- Carries one contact blade of a 63 A switch on its shaft, presses it closed and takes it along when opening.
- Datum: shaft axis and the blade's middle plane, contact closed, blade hanging down. Its contact face looks toward +x, 23 below the axis.
- Blade: copper, 3 thick, 7 wide, with an eye of 10.2 that must turn freely. After touching, the shaft goes on by 5 degrees.
- Shaft: 5 mm square, its sides turned 15 degrees from the blade.
- Spring: 6 outside, 8.5 long as fitted, 12.5 above the axis, from the blade's tail at x = 0 toward +x. It presses with 23 N.
- Housing walls about 2.5 thick stand 8.9 to each side, with bearings of 10.2. Poles repeat every 17.8.
- A loose ring of 10.3 bore keeps the blade on from one side.
- Live parts and arcs close by. 24,000 a year.

Steel shaft and live blade must be kept apart, so the carrier is an insulating sleeve: flame-retardant glass-filled nylon. It is 17.8 mm long, one pole pitch, so the sleeves stand end to end and cover the shaft without shims.

Outside, it is a 10 mm journal for both the blade's eye and the housing's bearings. A 13 mm collar beside the wall keeps it in place lengthwise. The square bore is close, 5.06 mm, only over 2 mm, level with the web, and widens toward both ends, so the mould's core pins come out.

A 2 mm web stands next to the blade. The spring is 6 mm thick and the web's face only 1.7 mm from the middle plane, so the web has a window for it, with a seat at x = 8.5. Below, a 3 mm peg stands 5 degrees clear of the closed blade. The shaft first uses up that angle, then the peg lifts the blade off.

The model, in CadQuery:

```python
"""Carrier. Sleeve on the square shaft, with a web, a window and a pocket for the spring and a peg that lifts the blade."""

from math import radians, tan
import cadquery as cq

WALL = 2
RIB = 1.5
FILLET = 0.8
DRAFT = 0.5
COVE = WALL / 2
SWING = 30
OVERTRAVEL = 5
SHAFT_SQUARE = 5
SHAFT_PLAY = 0.06
JOURNAL = 10
BLADE_T = 3
BLADE_W = 7
CARRIER_ENDS, CARRIER_COLLAR, CARRIER_SIDE, PEG_D, PEG_R = (-9.7, 8.1), 13, 7.4, 3, 11.5
JOURNAL_ROOT = 0.4  # the radius that the blade's eye and the bearing leave room for
CARRIER_WEB = [(-8.5, -4), (1, -13.5), (8, -13.5), (9, 0), (10.5, 7), (10.5, 17), (-3, 17), (-8.5, 5)]
SPRING_R = 12.5
SPRING_D = 6
SPRING_L = 8.5
SPRING_WINDOW = (9.7, 5.3)


def span(size, middle=0):
    return middle - size / 2, middle + size / 2


def lean(height, draft=DRAFT):
    """How far a drafted wall draws in over its height."""
    return height * tan(radians(draft))


def block(xs, ys, zs):
    """A rectangular pad or pocket between limits."""
    return (
        cq.Workplane("XY", origin=(sum(xs) / 2, sum(ys) / 2, zs[0]))
        .rect(xs[1] - xs[0], ys[1] - ys[0])
        .extrude(zs[1] - zs[0], taper=DRAFT)
    )


def boss(d, zs, draft=DRAFT):
    """A round boss."""
    return cq.Workplane("XY", origin=(0, 0, zs[0])).circle(d / 2).extrude(zs[1] - zs[0], taper=draft)


BLADE_SIDE = BLADE_T / 2 + 0.2

seat, face, back = SPRING_L, -BLADE_SIDE, -BLADE_SIDE - WALL
square = SHAFT_SQUARE + SHAFT_PLAY

web = (
    cq.Workplane("XY", origin=(0, 0, face))
    .polyline(CARRIER_WEB)
    .close()
    .extrude(-WALL)
    .edges("|Z")
    .fillet(FILLET)
)
window = (
    cq.Workplane("XY", origin=(seat - SPRING_WINDOW[0] / 2, SPRING_R, 0))
    .rect(*SPRING_WINDOW)
    .extrude(2 * back)
)

# the pocket for the spring is open toward the web
pocket = block((seat - RIB, seat + WALL / 2), span(SPRING_D + 2.4, SPRING_R), (face, BLADE_SIDE)).cut(
    block((seat - WALL, seat + 0.5), span(SPRING_D + 0.4, SPRING_R), (BLADE_SIDE, back))
)
stop = block((seat, seat + WALL), span(SPRING_D + 0.6, SPRING_R), (face, SPRING_D / 2))

peg = (
    cq.Workplane("XY", origin=(0, 0, face))
    .transformed(rotate=(0, 0, OVERTRAVEL))
    .moveTo(BLADE_W / 2 + PEG_D / 2, -PEG_R)
    .circle(PEG_D / 2)
    .extrude(BLADE_SIDE - face, taper=DRAFT)
)

carrier = (
    web.cut(window)
    .union(boss(CARRIER_COLLAR, (back, -CARRIER_SIDE), 2 * DRAFT))
    .union(pocket)
    .union(stop)
    .union(peg)
)

for root, end in zip((back, face), CARRIER_ENDS):  # the bore bears in the web and widens toward both ends
    mouth = square + 2 * lean(abs(end - root)) + 0.02
    carrier = carrier.union(boss(JOURNAL, (root, end))).cut(
        cq.Workplane("XY")
        .transformed(offset=(0, 0, end), rotate=(0, 0, SWING / 2))
        .rect(mouth, mouth)
        .extrude(root - end, taper=DRAFT)
    )
carrier = carrier.cut(
    cq.Workplane("XY")
    .transformed(rotate=(0, 0, SWING / 2))
    .rect(square, square)
    .extrude(JOURNAL, both=True)
)

for d, z, r in ((CARRIER_COLLAR, back, COVE), (JOURNAL, -CARRIER_SIDE, JOURNAL_ROOT), (JOURNAL, face, JOURNAL_ROOT)):
    carrier = (
        carrier.edges("%CIRCLE")
        .filter(lambda e: abs(e.Center().z - z) < 0.01 and abs(e.radius() - d / 2) < 0.1)
        .fillet(r)
    )

result = carrier
```
